- Holds one control antenna under a drone's upper plate, pointing outward and 45° down.
- The antenna is a whip 3 mm in diameter and 90 mm long, weighing 2 g. Its last 31 mm radiate and should be at least 40 mm below the plate.
- A thin coax leaves the whip's root; its plug needs a 2.6 mm passage. It arrives from inboard.
- The plate is 1.2 mm aluminium, with two 2.5 mm holes 13 mm apart, square to the whip's heading, for 2.2 mm tapping screws from above.
- It meets vibration, sun, drizzle and the odd knock on the whip.
- 100 a year.

A slanted bore through a small block is awkward to drill and needs a sliding core to mould. Printing it in PA12 makes the angle free, and nylon holds the tapping screws directly.

The block is 8 × 19 × 7 mm, with two 1.7 mm holes 13 mm apart. A round neck, 7 mm in diameter and 20 mm long, leaves it at 45°. The outer 14 mm of the neck is bored 3.3 mm for the whip and its glue. The bore then steps down to 2.6 mm, so the whip stops on a shoulder while coax and plug pass on and out at the block's back.

The radiating part starts 59 mm along the whip. That puts it 6 + (59 + 6) × 0.707 = 52 mm below the plate, clear of the 40 mm asked for.

CAD program (FreeCAD, mm):

```python
"""Whip holder."""

import FreeCAD as App
import Part
from FreeCAD import Vector

CORNER_R = 2.5
WHIP_DIP = 45
WHIP_D = 3
HOLDER, HOLDER_SCREW, HOLDER_NECK, HOLDER_ROOT, WHIP_SEAT = (8, 19, 7), 6.5, (7, 20), (-3, -6), 6


def whip_axis():
    """In the holder's coordinates, with Z along the whip."""
    return App.Placement(Vector(HOLDER_ROOT[0], 0, HOLDER_ROOT[1]), App.Rotation(Vector(0, 1, 0), 90 + WHIP_DIP))


holder = Part.makeBox(*HOLDER, Vector(-HOLDER[0] / 2, -HOLDER[1] / 2, -HOLDER[2]))
holder = holder.makeFillet(CORNER_R, [e for e in holder.Edges if e.BoundBox.ZLength > HOLDER[2] / 2])
for y in (HOLDER_SCREW, -HOLDER_SCREW):
    holder = holder.cut(Part.makeCylinder(0.85, HOLDER[2], Vector(0, y, -HOLDER[2])))

to_whip = whip_axis().toMatrix()
neck = Part.makeCylinder(HOLDER_NECK[0] / 2, HOLDER_NECK[1])
holder = holder.fuse(neck.transformed(to_whip)).removeSplitter()
bore = Part.makeCylinder(WHIP_D / 2 - 0.2, 2 * WHIP_SEAT, Vector(0, 0, -WHIP_SEAT))  # the coax and its plug pass
holder = holder.cut(bore.transformed(to_whip))
seat = Part.makeCylinder(WHIP_D / 2 + 0.15, HOLDER_NECK[1], Vector(0, 0, WHIP_SEAT))
holder = holder.cut(seat.transformed(to_whip))

result = holder.removeSplitter()
Part.show(result)
```
